Design the fixed internal gear of a robot joint's planetary stage, which also holds the output bearing. Three planets (33 teeth, module 0.5, 20°, shift -0.4) orbit at radius 11.25 mm and run from 8.4 to 15.4 mm behind the gear's front face. That face sits on the floor of a 54 mm housing bore, held by eight M3 screws from the front on a 49 mm circle, the first at 0°, and clocked by a 3 mm dowel at radius 24.2, 337.5°. The bearing's outer ring, 41 × 5 mm, lies flush with the front face and is bonded in; a grease cap with a 41.1 mm spigot, 1.8 mm long, presses in at the rear. During assembly the gear passes a 54.8 mm stator bore, and from 4.6 mm rearward a rotor of 49 mm bore spins round it. It takes 12 N m of torque and 15 N m of tilt, in grease. Yearly need: 1,500.

The planets fix 78 teeth: their own 33, plus 2 × 11.25/0.5 = 45 for the orbit. I turn the ring from 42CrMo4 tube tempered to 30 HRC, broach the teeth and grind the seats. The teeth stay as cut, since a quench would warp a wall of 1.9 mm behind the roots.

The bearing seat and the cap's seat are both 41.02 mm across. The tooth roots lie at 39.85 mm, so the broach passes clear of both, and the front ends of the teeth form the bearing's shoulder.

The front flange is 53.95 mm across, which slides into the housing and still passes the stator. At 3 mm thick it gives each M3 screw over five turns of thread in steel. Seven scallops take away metal between the screws, except at the dowel.

Behind the flange the ring is 43.6 mm across, 2.7 mm clear of the rotor all round. The dowel hole has 0.1 mm of room, because the flange does the centring.

The part in CadQuery (millimetres):

```python
"""Ring gear."""

import math
import cadquery as cq

LEAD_IN = 0.3
SLIP = 0.025  # off the radius of a spigot that is pushed in by hand
PLAY = 0.01  # on the radius of a close seat that slides together
RIBS = 8
SCREW_R = 24.5
SCREW_M = 3
MODULE, PRESSURE_ANGLE = 0.5, 20
SUN_TEETH = 12
PLANET_TEETH = 33
RING_TEETH = SUN_TEETH + 2 * PLANET_TEETH
SHIFT = 0.4  # plus on the sun, minus on planets and ring
BACKLASH = 0.014  # off the thickness of each tooth, here and on the planets: 0.028 of play where they mesh
RING_TIP_R = MODULE * (RING_TEETH / 2 - 0.75 - SHIFT)
RING_ROOT_R = MODULE * (RING_TEETH / 2 + 1.25 - SHIFT)
PLANET_W, PLANET_PLAY = 7, 0.2
WASHER_T = 0.5
OUTPUT_BEARING = (30, 41, 5, 16.5, 18.3)  # RAU3005
RING_STATION = 6
NUT_STATION, NUT_W = RING_STATION + OUTPUT_BEARING[2], 2.5
SUN_STATION = NUT_STATION + NUT_W
WINDOW_STATION, WINDOW_H = SUN_STATION + LEAD_IN, PLANET_W + PLANET_PLAY + 2 * WASHER_T
WINDOW_END = WINDOW_STATION + WINDOW_H
RING_END = 24
DOWEL_ANGLE = 337.5
RING_DOWEL_R = 24.2
RING_DOWEL_D = 3
DOWEL_ROOM = 0.1  # the spigots centre; the dowels only clock
RING_FLANGE_R, RING_FLANGE_W, RING_R = 27, 3, 21.8
SCALLOP_R, SCALLOP_AT = 14, 37
RING_L, RING_SEAT_R = RING_END - RING_STATION, OUTPUT_BEARING[1] / 2 + PLAY
RING_TEETH_FROM, RING_TEETH_TO = OUTPUT_BEARING[2], WINDOW_END - RING_STATION
RING_SPIGOT_R = RING_FLANGE_R - SLIP
EDGE, CORNER_R = 0.2, 0.5


def polar(radius, angle):
    return radius * math.cos(math.radians(angle)), radius * math.sin(math.radians(angle))


def flank(teeth, shift, thinned, root, tip):
    """Radius and half angle of an involute tooth, from root to tip."""
    alpha, pitch = math.radians(PRESSURE_ANGLE), MODULE * teeth / 2
    base = pitch * math.cos(alpha)
    at_base = (math.pi / 2 + 2 * shift * math.tan(alpha)) / teeth - thinned / 2 / pitch + math.tan(alpha) - alpha
    low, high = (math.sqrt(max((r / base) ** 2 - 1, 0)) for r in (root, tip))
    rolls = [low + (high - low) * math.sqrt(k / 4) for k in range(5)]
    return [(base * math.hypot(1, roll), math.degrees(at_base - roll + math.atan(roll))) for roll in rolls]


def gear(teeth, shift, thinned, root, tip):
    """The outline of a spur gear, with a tooth on +x."""
    side, step = flank(teeth, shift, thinned, root, tip), 360 / teeth
    foot = side[0][1]
    outline = cq.Workplane("XY").moveTo(*polar(root, -foot))
    for k in range(teeth):
        turn = k * step
        up = [polar(r, turn - a) for r, a in side]
        down = [polar(r, turn + a) for r, a in reversed(side)]
        outline = (
            outline.spline(up[1:], includeCurrent=True)
            .threePointArc(polar(tip, turn), down[0])
            .spline(down[1:], includeCurrent=True)
            .threePointArc(polar(root, turn + step / 2), polar(root, turn + step - foot))
        )
    return outline.close()


SCALLOP_ANGLES = [a for a in (360 * (k + 0.5) / RIBS for k in range(RIBS)) if a != DOWEL_ANGLE]

# half the section, outside and then inside
ring = (
    cq.Workplane("XZ")
    .moveTo(RING_SPIGOT_R - LEAD_IN, 0)
    .lineTo(RING_SPIGOT_R, LEAD_IN)
    .lineTo(RING_SPIGOT_R, RING_FLANGE_W - EDGE)
    .lineTo(RING_SPIGOT_R - EDGE, RING_FLANGE_W)
    .lineTo(RING_R + CORNER_R, RING_FLANGE_W)
    .tangentArcPoint((-CORNER_R, CORNER_R))
    .lineTo(RING_R, RING_L - EDGE)
    .lineTo(RING_R - EDGE, RING_L)
    .lineTo(RING_SEAT_R + LEAD_IN, RING_L)
    .lineTo(RING_SEAT_R, RING_L - LEAD_IN)
    .lineTo(RING_SEAT_R, RING_TEETH_TO)
    .lineTo(RING_TIP_R, RING_TEETH_TO)
    .lineTo(RING_TIP_R, RING_TEETH_FROM)
    .lineTo(RING_SEAT_R, RING_TEETH_FROM)
    .lineTo(RING_SEAT_R, LEAD_IN)
    .lineTo(RING_SEAT_R + LEAD_IN, 0)
    .close()
    .revolve(360, (0, 0), (0, 1))
)

spaces = (
    gear(RING_TEETH, -SHIFT, -BACKLASH, RING_TIP_R - 0.1, RING_ROOT_R)
    .extrude(RING_TEETH_TO - RING_TEETH_FROM)
    .translate((0, 0, RING_TEETH_FROM))
)
scallops = (
    cq.Workplane("XY")
    .pushPoints([polar(SCALLOP_AT, a) for a in SCALLOP_ANGLES])
    .circle(SCALLOP_R)
    .extrude(RING_FLANGE_W)
)
ring = ring.cut(spaces).cut(scallops)

# screw and dowel holes, from below: angles run the other way there
ring = (
    ring.faces("<Z")
    .workplane(origin=(0, 0, 0))
    .polarArray(SCREW_R, 0, 360, RIBS)
    .cskHole(SCREW_M, SCREW_M + 0.4, 90)
)
ring = (
    ring.faces("<Z")
    .workplane(origin=(0, 0, 0))
    .pushPoints([polar(RING_DOWEL_R, -DOWEL_ANGLE)])
    .cskHole(RING_DOWEL_D + DOWEL_ROOM, RING_DOWEL_D + 2 * LEAD_IN, 90)
)

result = ring
```
